Under a wash roller, a pull-out pan catches solvent and loosened paint and leads them to drains at its front. This part is the pan's bottom and back.

- The front plate stands upright, and two side sheets stand behind it, 670 mm apart and 498 mm long. All are thin stainless sheet; the joints must be tight and easy to wipe.
- Two drains, 20 mm outside and 16 mm inside, leave through the front plate, 75 mm to each side of the middle. Their centres lie 12.25 mm above the bottom's upper face at the front, and their tubes stand 2 mm into the pan. The solvent must run to them by itself.
- Three M12 spray nozzles stand in the bottom, sealed by washers: one in the middle and one 210 mm to each side, 115 mm behind the front plate.
- Splashes must not run off the back.
- 25 a year.

Every seam in a paint pan is a place where sludge sticks, so bottom and back are one sheet with one fold. It is 1.5 mm 304 stainless, laser-cut, folded, and polished after welding. The rounded fold wipes clean where a welded corner would not.

The sheet is 670 mm wide and fits between the side sheets. It runs back 494 mm, just short of their ends, and then turns up by 40 mm to stop splashes. The part itself is folded square; it is welded in at a slope of 3°, so the back lies about 26 mm higher than the front and the solvent runs to the drains. Slope alone does not bring out the last of it: with the drains' centres 12.25 mm up, their bores begin 4.25 mm above the sheet, and a pool of about 0.1 litre, reaching 81 mm back, stays along the front plate. The designer of the front plate and drains is therefore asked to set the drains 4 mm lower, and to weld their tubes in flush with the inside of the front plate. The bores then begin 8.25 - 8 = 0.25 mm above the sheet, and all that stays is a film of less than 1 ml, reaching 5 mm back. This sheet's front edge is straight and needs no notch: it meets the 2 mm walls of the tubes below their bores, and is welded across them. There the bead is ground level with the sheet, or it would dam the drains. The model below draws only this sheet, without the drains.

Three 12.5 mm holes, cut in the same laser pass, take the nozzles with 0.25 mm of play all round. The sheet is too thin for a thread, so the nozzles are held by nuts below, and the flat surface round each hole seats the sealing washer.

The model, in build123d:

```python
"""Hopper floor."""

from build123d import *

WASH_FRONT = -688
THIN = 1.5  # stainless sheet
HOPPER_HALF = 335
HOPPER_BACK = -190
NOZZLE_XS, NOZZLE_RUN = (-210, 0, 210), 115
X, Y, Z = Vector(1, 0, 0), Vector(0, 1, 0), Vector(0, 0, 1)
BASED = (Align.CENTER, Align.CENTER, Align.MIN)
SIDES = (1, -1)


def at(point, up=Z, along=None):
    """The place at a point with its z axis along `up`."""
    up = Vector(up)
    return Location(Plane(point, x_dir=along or (Y if abs(up.X) > 0.9 else X), z_dir=up))


def outline(corners):
    """A face through corners (x, y), or (x, y, radius) where rounded."""
    with BuildSketch() as face:
        Polygon(*[c[:2] for c in corners], align=None)
        for c in corners:
            if len(c) > 2:
                fillet(face.vertices().sort_by_distance((c[0], c[1], 0))[0], c[2])
    return face.sketch


def bend_radius(t):
    return {3: 4, 4: 5, 5: 5, 6: 8, 12: 16}.get(t, t)


def folded(points, t):
    """The section of a sheet of thickness t, folded along the middle line through the points."""
    points, r = [Vector(p) for p in points], bend_radius(t)
    runs = [(b - a).normalized() for a, b in zip(points, points[1:])]
    faces = {1: [], -1: []}
    for p, before, after in zip(points, [runs[0], *runs], [*runs, runs[-1]]):
        mitre, turn = Z.cross(before + after) / (1 + before.dot(after)), before.cross(after).Z
        for s in SIDES:
            corner = p + mitre * (s * t / 2)
            faces[s].append((corner.X, corner.Y) if abs(turn) < 1e-6 else (corner.X, corner.Y, r if turn * s > 0 else r + t))
    return outline(faces[1] + faces[-1][::-1])


def boss(d, points, direction, length, mode=Mode.ADD):
    with Locations(*[at(p, direction) for p in points]):
        Cylinder(d / 2, length, align=BASED, mode=mode)


def drill(d, points, direction, depth):
    boss(d, points, direction, depth, Mode.SUBTRACT)


HOPPER_L = HOPPER_BACK - WASH_FRONT

with BuildPart() as sheet:
    extrude(Plane.YZ * folded([(0, 0), (HOPPER_L - 4, 0), (HOPPER_L - 4, 40)], THIN), HOPPER_HALF, both=True)
    drill(12.5, [(x, NOZZLE_RUN, -THIN / 2) for x in NOZZLE_XS], Z, THIN)

result = sheet.part
```
